A control cable's housing pushes toward the shoulder with up to 131 N, and your part anchors it to a forearm brace.

The origin lies on a flat seat on the brace, x toward the shoulder, z up. The seat is 20.5 mm wide and runs from x = -2.75 to 35.75. Two M5 nuts at x = 8 and 25 have barrels 6.5 mm across that stand 2.7 mm out of it. Screw heads are 10.5 mm across. Stay above the seat's plane everywhere.

The housing is 4.8 mm thick. It screws through a steel crossbar, 7.5 mm across and 22 mm long, centred at (79.9, 10.8, 21.6), with its axis along (-0.21, 0.97, -0.08). The crossbar must swivel. The housing also needs a guide near (55.7, 5.2, 17.0), where it passes.

It works against clothing and sweat. Annual quantity is 200, and the part should be a single piece.

Guide, eyes and anchor in one piece suit a moulding. The housing runs above the part and bends it, so I take stiff PA6-GF30.

The strap is 19 mm wide and 4.5 mm thick. It rises 20 degrees behind the seat and swings 13 degrees sideways to the crossbar. The weakest place is the rear screw's 7 mm hole: 131 N × 8.6 mm on 12 × 4.5 mm gives 28 MPa, and the pull adds 2 MPa. A pull across the strap, with the elbow bent, loads it far more and needs a test.

The guide is a loop with a 5.6 mm way for the housing. Its window weakens the arm, so two ribs, 2.4 mm wide and 3 mm deep, run underneath past it.

The outline has 3 degrees of draft, and the eyes' thick feet are cored out from below. The loop's front and rear faces are 10.5 mm high, and without draft they would drag in the mould. They have 1 degree each, which takes the loop from 3 mm thick at its top to 3.4 mm at its root. Both eyes are drilled in line to 7.7 mm after moulding, so that the crossbar swivels freely.

The model, in FreeCAD:

```python
"""Elbow strap."""

import FreeCAD as App
import Part
from FreeCAD import Vector
from math import asin, atan2, copysign, cos, degrees, hypot, radians, sin, tan

XZ = App.Placement(Vector(0, 0, 0), App.Rotation(Vector(1, 0, 0), 90))
YZ = App.Placement(Vector(0, 0, 0), App.Rotation(Vector(1, 1, 1), 120))

NUT_HOLE_D = 7
STRAP_W, STRAP_T, STRAP_SCREWS, STRAP_KNEE = 19, 4.5, (8, 25), 38
STRAP_RISE, STRAP_SWAY, STRAP_ARM, STRAP_KNEE_R = 20, 13, 48, 25
STRAP_DRAFT, STRAP_BLEND, STRAP_CORNER, STRAP_BEVEL = 3, 12, 1.5, (2.4, 1.3)  # the mould opens square to the arm; the bevel's length and drop
STRAP_UPPER = App.Placement(Vector(STRAP_KNEE, 0, 0), App.Rotation(Vector(0, 1, 0), -STRAP_RISE) * App.Rotation(Vector(0, 0, 1), STRAP_SWAY))
EYE_W, EYE_R, EYE_SLOT_W, EYE_SLOT_X, STRAP_WAIST = 22, 6, 5.4, 37, 15
EYE_FOOT, EYE_FOOT_R, EYE_BORE = STRAP_ARM - 12, 4, 7.7  # the crossbar swivels in the eyes, and the housing keeps it there
EYE_POCKET_X, EYE_POCKET_Y, EYE_POCKET_W, EYE_POCKET_R, EYE_POCKET_ROOF = (38, 42.5), 6.8, 3.6, 0.8, (3, 6.5)  # each eye's foot is cored out from below
RIB_X, RIB_Y, RIB_W, RIB_H, RIB_ROOT_R = (7, 15, 28, 36), 5.5, 2.4, 3, 0.6  # two ribs under the arm, from the knee past the loop's window
LOOP_X, LOOP_Z, LOOP_T, LOOP_BORE, LOOP_R, LOOP_DRAFT, LOOP_ROOT_R, LOOP_WINDOW_R = 23, 10, 3, 5.6, 5, 4, 0.6, 1.2
LOOP_FACE_DRAFT = 1  # the loop's front and rear faces lean to the mould's pull, from LOOP_T at its top
LOOP_ROOT_T = LOOP_T + 2 * (LOOP_Z + LOOP_R - STRAP_T) * tan(radians(LOOP_FACE_DRAFT))  # the window's rounded corners stay clear of this
CROSSBAR_TILT = 9
CROSSBAR = STRAP_UPPER * App.Placement(Vector(STRAP_ARM, 0, EYE_R), App.Rotation(Vector(0, 1, 0), CROSSBAR_TILT))


def polar(r, angle, centre=(0, 0)):
    return centre[0] + r * cos(radians(angle)), centre[1] + r * sin(radians(angle))


def crossing(start, angle, r, centre):
    """Where the line from start to the point at this angle on a circle first meets the circle."""
    far = Vector(*polar(r, angle, centre))
    way = (Vector(*start) - far).normalize()
    near = far + way * (2 * way.dot(Vector(*centre) - far))
    return near.x, near.y


def path(corners):
    """The edges from corner to corner, (x, y) or (x, y, radius) for a rounded one."""
    points = [Vector(*corner[:2]) for corner in corners]
    edges, start = [], points[0]
    for i in range(1, len(points) - 1):
        p = points[i]
        if len(corners[i]) == 2:
            edges.append(Part.LineSegment(start, p).toShape())
            start = p
            continue
        r = corners[i][2]
        u, v = (points[i - 1] - p).normalize(), (points[i + 1] - p).normalize()
        half = u.getAngle(v) / 2
        a, b = p + u * (r / tan(half)), p + v * (r / tan(half))
        middle = p + (u + v).normalize() * (r / sin(half) - r)
        edges += [Part.LineSegment(start, a).toShape(), Part.Arc(a, middle, b).toShape()]
        start = b
    edges.append(Part.LineSegment(start, points[-1]).toShape())
    return edges


def closed(corners):
    return path([*corners, corners[0][:2]])


def inset(corners, distance):
    """The corners of an anticlockwise outline, moved inwards."""
    moved = []
    for before, corner, after in zip(corners[-1:] + corners[:-1], corners, corners[1:] + corners[:1]):
        p = Vector(*corner[:2])
        u, v = (p - Vector(*before[:2])).normalize(), (Vector(*after[:2]) - p).normalize()
        k = distance / (1 + u.dot(v))
        turn = u.x * v.y - u.y * v.x
        moved.append((p.x - (u.y + v.y) * k, p.y + (u.x + v.x) * k, *[r - copysign(distance, turn) for r in corner[2:]]))
    return moved


def prism(edges, plane, length):
    """The outline extruded by length to each side of its plane."""
    face = Part.Face(Part.Wire(edges)).translated(Vector(0, 0, -length))
    return face.extrude(Vector(0, 0, 2 * length)).transformed(plane.toMatrix())


def slot(ends, width, z):
    """A round-ended slot along x, between the centres of its ends."""
    (a, b), r = ends, width / 2
    return Part.Wire([
        Part.LineSegment(Vector(a, -r, z), Vector(b, -r, z)).toShape(),
        Part.Arc(Vector(b, -r, z), Vector(b + r, 0, z), Vector(b, r, z)).toShape(),
        Part.LineSegment(Vector(b, r, z), Vector(a, r, z)).toShape(),
        Part.Arc(Vector(a, r, z), Vector(a - r, 0, z), Vector(a, -r, z)).toShape(),
    ])


def pear(a, b):
    """The outline round two circles (x, y, radius)."""
    way = degrees(atan2(b[1] - a[1], b[0] - a[0]))
    side = 90 - degrees(asin((a[2] - b[2]) / hypot(b[0] - a[0], b[1] - a[1])))
    on = lambda c, angle: Vector(*polar(c[2], way + angle, c[:2]))
    return [
        Part.Arc(on(a, side), on(a, 180), on(a, -side)).toShape(),
        Part.LineSegment(on(a, -side), on(b, -side)).toShape(),
        Part.Arc(on(b, -side), on(b, 0), on(b, side)).toShape(),
        Part.LineSegment(on(b, side), on(a, side)).toShape(),
    ]


def strap_side():
    """The elbow strap from the side, with its bevel, run on past the eyes."""
    knees = [(STRAP_KNEE - h * tan(radians(STRAP_RISE / 2)), h) for h in (0, STRAP_T)]
    lower, upper = [(*knee, STRAP_KNEE_R - knee[1]) for knee in knees]
    length, drop = STRAP_BEVEL
    return closed([(0, 0), lower, *[polar(80, STRAP_RISE, knee) for knee in knees], upper, (length, STRAP_T), (0, STRAP_T - drop)])


def strap_window():
    """The way through the strap and its loop, drafted all round."""
    draft, foot, top = tan(radians(LOOP_DRAFT)), -4, LOOP_Z + LOOP_BORE
    window = prism(pear((0, LOOP_Z, LOOP_BORE / 2), (0, foot, LOOP_BORE / 2 + (LOOP_Z - foot) * draft)), YZ, 2 * LOOP_T)
    high = LOOP_ROOT_T / 2 + LOOP_WINDOW_R
    low = high + (top - foot) * draft
    window = window.common(prism(closed([(-low, foot), (low, foot), (high, top), (-high, top)]), XZ, STRAP_W))
    ends = sorted(window.Faces, key=lambda f: f.CenterOfMass.x)
    edges = [edge for end in (ends[0], ends[-1]) for edge in sorted(end.Edges, key=lambda e: e.CenterOfMass.z)[1:]]
    window = window.makeFillet(LOOP_WINDOW_R, edges)
    return window.translated(Vector(LOOP_X, 0, 0)).transformed(STRAP_UPPER.toMatrix())


def strap_plan():
    """The elbow strap along its mould's pull, drafted all round, with the slot between its eyes, and run on past both ends."""
    draft, end, height = tan(radians(STRAP_DRAFT)), 2 * STRAP_ARM, 4 * EYE_R

    def edge(w):
        base = [STRAP_UPPER.inverse().multVec(Vector(x, w * STRAP_W / 2, 0)) for x in (-5, STRAP_KNEE - w * 1.2)]
        tail, knee = [(p.x, p.y + w * p.z * draft) for p in base]
        arm = [(x, w * (EYE_W / 2 + EYE_R * draft)) for x in (EYE_FOOT + 3, end)]
        return [tail, (*knee, STRAP_BLEND), (EYE_FOOT - 10, w * STRAP_WAIST / 2, STRAP_BLEND), *arm]

    corners = edge(-1) + edge(1)[::-1]
    outlines = [Part.Wire(closed(inset(corners, z * draft))).translated(Vector(0, 0, z)) for z in (0, height)]
    plan = Part.makeLoft(outlines, True, True)
    width = EYE_SLOT_W - 2 * EYE_R * draft
    gap = Part.makeLoft([slot((EYE_SLOT_X, end), width + 2 * z * draft, z) for z in (0, height)], True, True)
    return plan.cut(gap).transformed(STRAP_UPPER.toMatrix())


def rooted(width, height, radius, draft):
    """The section of a wall that stands on y = 0, with rounded roots and a footing under them."""
    foot, top = width / 2 + 2 * radius, width / 2 - height * tan(radians(draft))
    return closed([
        (-foot, -radius), (foot, -radius), (foot, 0), (width / 2, 0, radius),
        (top, height), (-top, height), (-width / 2, 0, radius), (-foot, 0),
    ])


def eye_pocket(y):
    """The hollow under the foot of one eye."""
    (first, last), (low, high), draft = EYE_POCKET_X, EYE_POCKET_ROOF, tan(radians(STRAP_DRAFT))
    pocket = prism(closed([(first, 0), (last, 0), (last - high * draft, high), (first + low * draft, low)]), XZ, EYE_W)
    foot, top = EYE_POCKET_W / 2, EYE_POCKET_W / 2 - 2 * EYE_R * draft
    pocket = pocket.common(prism(closed([(y - foot, 0), (y + foot, 0), (y + top, 2 * EYE_R), (y - top, 2 * EYE_R)]), YZ, STRAP_ARM))
    pocket = pocket.makeFillet(EYE_POCKET_R, [e for e in pocket.Edges if e.CenterOfMass.z > low / 4])
    return pocket.transformed(STRAP_UPPER.toMatrix())


def elbow_strap_form():
    """The elbow strap before its screw holes and eyes are drilled."""
    toe = EYE_FOOT - EYE_FOOT_R
    brow = crossing((EYE_FOOT, STRAP_T), 120, EYE_R, (STRAP_ARM, EYE_R))
    outline = path([brow, (EYE_FOOT, STRAP_T, EYE_FOOT_R), (toe, STRAP_T), (toe, 0), (STRAP_ARM, 0)])
    outline.append(Part.Arc(Vector(STRAP_ARM, 0), Vector(STRAP_ARM + EYE_R, EYE_R), Vector(*brow)).toShape())
    eyes = prism(outline, XZ, EYE_W).transformed(STRAP_UPPER.toMatrix())

    # the housing runs through the loop
    side = STRAP_WAIST / 2 - 0.3
    y, z = crossing((side, STRAP_T), 35, LOOP_R, (0, LOOP_Z))
    outline = path([(-y, z), (-side, STRAP_T), (-side, 1), (side, 1), (side, STRAP_T), (y, z)])
    outline.append(Part.Arc(Vector(y, z), Vector(0, LOOP_Z + LOOP_R), Vector(-y, z)).toShape())
    loop = prism(outline, App.Placement(Vector(LOOP_X, 0, 0), App.Rotation()) * YZ, LOOP_T)
    wall = rooted(LOOP_ROOT_T, LOOP_Z + LOOP_R, LOOP_ROOT_R, LOOP_FACE_DRAFT)
    loop = loop.common(prism(wall, App.Placement(Vector(LOOP_X, 0, STRAP_T), App.Rotation()) * XZ, STRAP_W))
    loop = loop.transformed(STRAP_UPPER.toMatrix())

    ribs = []
    length = prism(closed(list(zip(RIB_X, (0, -RIB_H, -RIB_H, 0)))), XZ, STRAP_W)
    for y in (-RIB_Y, RIB_Y):
        hanging = YZ * App.Placement(Vector(y, 0, 0), App.Rotation(Vector(0, 0, 1), 180))
        rib = prism(rooted(RIB_W, 2 * RIB_H, RIB_ROOT_R, STRAP_DRAFT), hanging, STRAP_ARM)
        ribs.append(rib.common(length).transformed(STRAP_UPPER.toMatrix()))

    part = prism(strap_side(), XZ, 30)
    beyond = Part.makeBox(2 * STRAP_ARM, 4 * STRAP_ARM, 4 * STRAP_ARM, Vector(STRAP_ARM - EYE_R, -2 * STRAP_ARM, -2 * STRAP_ARM))
    part = part.cut(beyond.transformed(STRAP_UPPER.toMatrix()))
    part = part.fuse(eyes).removeSplitter()
    part = part.common(strap_plan()).removeSplitter()
    part = part.makeFillet(STRAP_CORNER, [e for e in part.Edges if e.CenterOfMass.x < 0.01 and e.Length < STRAP_T])
    part = part.fuse([loop, *ribs]).removeSplitter()
    return part.cut([eye_pocket(-EYE_POCKET_Y), eye_pocket(EYE_POCKET_Y), strap_window()]).removeSplitter()


holes = [Part.makeCylinder(NUT_HOLE_D / 2, 3 * STRAP_T, Vector(x, 0, -1.5 * STRAP_T)) for x in STRAP_SCREWS]
bore = Part.makeCylinder(EYE_BORE / 2, 2 * EYE_W, Vector(0, -EYE_W, 0), Vector(0, 1, 0)).transformed(CROSSBAR.toMatrix())

result = elbow_strap_form().cut([*holes, bore]).removeSplitter()
Part.show(result)
```
